A stuck pipe crawler is hauled out backwards by its tether. Design the bracket that joins the tether's anchor to the hull.

From the centre of the bracket's seat on the hull's flat tail:
- Four M6 threads lie 23 mm to each side and 9 mm up and down. Their cap screws have 10 mm heads.
- The hinge pin is 12 mm thick, upright, 76 mm behind the tail.
- The anchor is 17 mm thick and 26 mm wide, and rounded about the pin.
- The anchor must swing at least 80 degrees each way.
- The pull is 2 kN along the tether, at any swing, and up to 15 degrees above or below level. It acts on the anchor's far end, 110 mm from the pin.
- A cable plug passes 28 mm above; the hull's belly is 19 mm below.

It works in sewage and grit. Sixty are needed a year.

A pull out of level tries to twist the anchor off its pin. A clevis with an ear above and below takes that as a couple. The ears are 7 mm thick and 17.4 mm apart, which leaves the anchor 0.4 mm of play.

The slot's root lies 13.5 mm from the pin. The anchor's 13 mm nose clears it, and its flank meets it at 92 degrees, which ends the swing.

The worst pull is sideways. Level, it bends the 26 x 31.4 mm neck with 2,000 N x 68 mm = 136 N m, or 38 MPa. At 15 degrees, the couple adds 2.3 kN to one ear's 1 kN and bends its root to about 56 MPa, well within 6061-T6. Fillets of 4.5 mm ease the corner and end 0.5 mm short of the screw heads.

The flange is 58 mm wide and 8 mm thick. In a level sideways pull, its screws see about 1.4 kN each at most. Their worst pull is 15 degrees out of level with the anchor swung about 40 degrees: it also tips the flange about its long edge with 518 N x 160 mm = 83 N m, and one screw sees about 2.8 kN. A stainless M6 of class A2-70 yields at 9 kN. The lug is milled from a block, and the pin's bore is reamed through both ears before they are parted, so that they line up.

CAD program (build123d, mm):

```python
"""Tail lug. The origin is the middle of the hinge pin, 76 mm behind the centre of the seat; y points rearward and z up."""

from collections import namedtuple
from math import acos, radians, sin, tan
from build123d import *

TAIL_Y = 158
HINGE_Y = 234
HINGE_PIN = 12
CLEVIS_ROOT = 13.5
CLEVIS_GAP = 8.7
CLEVIS_HALF = 15.7
LUG_SCREWS, LUG_HALF, LUG_FLANGE, LUG_FILLET = [(x, z) for x in (23, -23) for z in (9, -9)], 29, 8, 4.5
ANCHOR_HALF = 13
CLEARANCE = {1.6: 1.8, 2: 2.2, 3: 3.4, 4: 4.5, 5: 5.5, 6: 6.6}
X, Y, Z = Vector(1, 0, 0), Vector(0, 1, 0), Vector(0, 0, 1)
CUT = Mode.SUBTRACT
Via = namedtuple("Via", "u v")


def outline(corners, axis="z", at=0):
    """A face square to an axis, through corners (u, v). A third number rounds a corner, or chamfers it if negative; an arc passes through a Via."""
    point = {"x": lambda c: Vector(at, c[0], c[1]), "y": lambda c: Vector(c[0], at, c[1]), "z": lambda c: Vector(c[0], c[1], at)}[axis]
    path = []
    for before, corner, after in zip(corners[-1:] + corners[:-1], corners, corners[1:] + corners[:1]):
        here = point(corner)
        if len(corner) == 2:
            path.append((here, isinstance(corner, Via)))
            continue
        back, on, size = (point(before) - here).normalized(), (point(after) - here).normalized(), corner[2]
        half = acos(back.dot(on)) / 2
        leg = size / tan(half) if size > 0 else -size
        crown = [(here + (back + on).normalized() * (size / sin(half) - size), True)] if size > 0 else []
        path += [(here + back * leg, False), *crown, (here + on * leg, False)]
    edges = []
    for (a, a_via), (b, b_via), (c, _) in zip(path, path[1:] + path[:1], path[2:] + path[:2]):
        if not a_via and (a - b).length > 1e-6:
            edges.append(Edge.make_three_point_arc(a, b, c) if b_via else Edge.make_line(a, b))
    return Face(Wire(edges))


def pad(corners, axis, start, end, mode=Mode.ADD):
    """Extrudes an outline along an axis from start to end."""
    extrude(outline(corners, axis, start), abs(end - start), dir={"x": X, "y": Y, "z": Z}[axis] * (1 if end > start else -1), mode=mode)


def box(u0, u1, v0, v1, radius=0):
    return [(u, v, radius) if radius else (u, v) for u, v in ((u0, v0), (u1, v0), (u1, v1), (u0, v1))]


def mirrored(half):
    """A whole outline from its half at positive u."""
    return half + [Via(-c[0], c[1]) if isinstance(c, Via) else (-c[0], *c[1:]) for c in reversed(half)]


def hole(at, along, *steps, point=False, lead=0):
    """A hole of steps (diameter, depth), with a drill's point and a lead-in chamfer if asked."""
    corners, top = [(0, 0)], 0
    for d, depth in steps:
        corners += [(d / 2 + lead, 0), (d / 2, lead)] if lead and not top else [(d / 2, top)]
        corners.append((d / 2, depth))
        top = depth
    corners.append((0, top + point * steps[-1][0] / 2 * tan(radians(20))))
    revolve(facing(at, along) * outline(corners, "y"), Axis(at, along), mode=CUT)


def facing(at, way):
    return Location(Plane(at, z_dir=way))


with BuildPart() as lug:  # a clevis: the pin hands a pull out of plane to both ears
    face = TAIL_Y - HINGE_Y
    pad(mirrored([(LUG_HALF, face), (LUG_HALF, face + LUG_FLANGE), (ANCHOR_HALF, face + LUG_FLANGE, LUG_FILLET), (ANCHOR_HALF, ANCHOR_HALF, ANCHOR_HALF)]), "z", -CLEVIS_HALF, CLEVIS_HALF)
    pad(box(-LUG_HALF, LUG_HALF, -CLEVIS_GAP, CLEVIS_GAP), "y", -CLEVIS_ROOT, ANCHOR_HALF, CUT)
    hole((0, 0, CLEVIS_HALF), -Z, (HINGE_PIN, 2 * CLEVIS_HALF), lead=0.4)
    for x, z in LUG_SCREWS:
        hole((x, face, z), Y, (CLEARANCE[6], LUG_FLANGE))

result = lug.part
```
